- Job: holds a small photocell beside an air cylinder on a training station, so that it sees a box arrive.
- Datum: the front one of two M4 tapped holes in the cylinder's flat top. The second is 24 mm behind it.
- The photocell weighs 14 g and has two M4 tapped holes in its base, also 24 mm apart. They must lie 25 mm to the right of the cylinder's holes, level with them front to back.
- Its base may stand up to 5 mm above the cylinder's top. Its lens is 9 mm in front of the datum and must stay clear.
- A switch on the cylinder's top begins 35 mm behind the datum.
- To the right, from 21 mm out, another cylinder passes 7 mm below this top.
- Dry classroom; 30 a year.

Two pairs of holes on nearly one level call for a flat plate, with no bend. It is laser-cut from 3 mm 5052 sheet, tumbled and anodised. At 14 g the load is negligible; 3 mm simply gives the screws a firm seat and stays under the 5 mm height limit.

The four 4.5 mm holes form a rectangle of 25 x 24 mm. The plate round them is 40 mm square, with 7 or 8 mm from each hole's centre to the edge, enough for a 7.6 mm button head. Its front edge lies 8 mm ahead of the datum, so it ends 1 mm behind the lens. Its rear edge is 32 mm behind, 3 mm short of the switch.

The photocell is screwed on from below. A button head 2.2 mm high fits in the 7 mm above the other cylinder. The corners are rounded by 3 mm for the hands that reach in here.

CAD program (CadQuery, mm):

```python
"""Photocell plate. z = 0 lies on the cylinder's top, y runs to the rear, and the datum hole is at x = 0, y = 49."""

import cadquery as cq

CLEAR = {3: 3.4, 4: 4.5, 5: 5.5, 6: 6.6, 8: 9}
SHELF_HOLES = (25, 49)
PHOTOCELL_AT, PHOTOCELL_PLATE_T = cq.Vector(25, 24, 0), 3

PHOTOCELL_HOLES = [PHOTOCELL_AT.y + y for y in SHELF_HOLES]

plate = (
    cq.Workplane("XY", origin=(-8, PHOTOCELL_HOLES[0] - 8, 0))
    .box(
        PHOTOCELL_AT.x + 7 + 8,
        PHOTOCELL_HOLES[1] - PHOTOCELL_HOLES[0] + 16,
        PHOTOCELL_PLATE_T,
        centered=False,
    )
    .edges("|Z")
    .fillet(3)
    .faces(">Z")
    .workplane(origin=(0, 0, 0))
    .pushPoints([(x, y) for x in (0, PHOTOCELL_AT.x) for y in PHOTOCELL_HOLES])
    .hole(CLEAR[4])
)

result = plate
```
